- Keeps a metal-cased lithium cell from touching the live top of the circuit board below it.
- Datum: middle of the cell, seen from above.
- Cell: 33.8 mm wide, 49.6 mm long, long edges rounded to 4 mm radius. It can slide 0.2 mm lengthwise.
- Board: 33.9 mm wide, reaching 30.2 mm forward and 26.1 mm back. Soldered slots for the cell's connections begin 27.9 mm forward.
- Two thermistors stand on the board about a point 18.8 mm forward on the centreline. A soft pad 5 mm across joins them to the cell and spreads when squeezed.
- Two foam strips press the cell's weight onto this part.
- 1.2 mm between board and cell, shared with the foam, which needs 0.7 mm.
- 20,000 a year.

The foam takes 0.7 of the 1.2 mm, so the sheet is 0.5 mm thick. I use insulating card with adhesive on its underside; it is stiff enough to lay flat and is cut with a steel-rule die.

Length matters most, because the cell's ends are where bare metal could reach the board. At 51.6 mm the sheet runs 1 mm past each end, five times the cell's slide, and still stops 2.1 mm short of the soldered slots. Its width is 33.4 mm, 0.25 mm inside each board edge. It needn't reach the cell's full width, since the rounded edges lift the metal well clear there.

A 7 mm hole lets the thermistors through and leaves 1 mm around the pad for it to spread. The outer corners are rounded to 1 mm.

CAD program (CadQuery, mm):

```python
"""Insulator. Covers the board past both ends of the cell; the thermistors and their pad stand in the hole."""

import cadquery as cq

CELL_L = 49.6
CELL_Y = 10.5
INSULATOR_T, INSULATOR_W, INSULATOR_LAP = 0.5, 33.4, 1.0
SENSOR_Y = 16.5
SENSOR_HOLE = 7.0
CELL_MID = CELL_Y + CELL_L / 2

insulator = (
    cq.Workplane("XY")
    .rect(INSULATOR_W, CELL_L + 2 * INSULATOR_LAP)
    .extrude(INSULATOR_T)
    .edges("|Z")
    .fillet(1)
    .cut(
        cq.Workplane("XY")
        .center(0, SENSOR_Y - CELL_MID)
        .circle(SENSOR_HOLE / 2)
        .extrude(INSULATOR_T)
    )
)

result = insulator
```
